Two solenoid valves in each leak detector, one that lets air in and one for the calibration gas, need a soft seal between poppet and seat. It has to be tight against helium, with high vacuum on one side.

The seat is a flat machined face with a 4 mm port in its middle. With the valve shut, the poppet offers a round recess, 17 mm wide and 1.5 mm deep, whose floor is 2.5 mm above the seat; the seal is glued in there. The recess's rim stands 1 mm above the seat.

A spring closes each valve with 27 N, and a warm coil opens it with 40 N. In the air valve, air at 0.101 MPa presses the poppet shut, and the coil must still lift it. In the calibration valve the air can come from the port and push the poppet open, and it must stay tight. Ambient is 0 to 40 °C, warmer near the coils. 1,200 a year.

The size of the sealing line decides whether these valves work. I put a bead of 7 mm diameter round the 4 mm port. Air on it gives 0.101 × π × 3.5² = 3.9 N. The air valve then needs 27 + 3.9 = 31 N to open, and the coil has 40 N. A 14 mm bead would add 15.6 N and keep it shut.

In the calibration valve the same 3.9 N work against the spring. The remaining 23 N on a 22 mm line are still 1.05 N/mm.

The bead is 0.8 mm high and narrows from 2 mm to a crest of 0.5 mm, which the seat presses in by 0.2 mm. The disc behind it is 17 mm across, fills the recess and stands 0.4 mm proud of the rim, so no metal touches the seat. Its flat back takes the glue. In the air valve the disc needs it: the air's 3.9 N would otherwise hold it on the seat, over the port, while the poppet lifts away.

It is moulded in FKM, which gives off little gas in vacuum. The mould parts at the disc's back, so no flash crosses the bead.

CAD program (OpenSCAD, mm):

```openscad
// Small valve disc.

$fn = 96;

DISC_D = 17;
SMALL_BEAD_D = 7;

bead = SMALL_BEAD_D;

r = bead / 2;

rotate_extrude()
    polygon([
        [0, 2.5],
        [DISC_D / 2, 2.5],
        [DISC_D / 2, 0.6],
        [r + 1, 0.6],
        [r + 0.25, -0.2],
        [r - 0.25, -0.2],
        [r - 1, 0.6],
        [0, 0.6]
    ]);
```
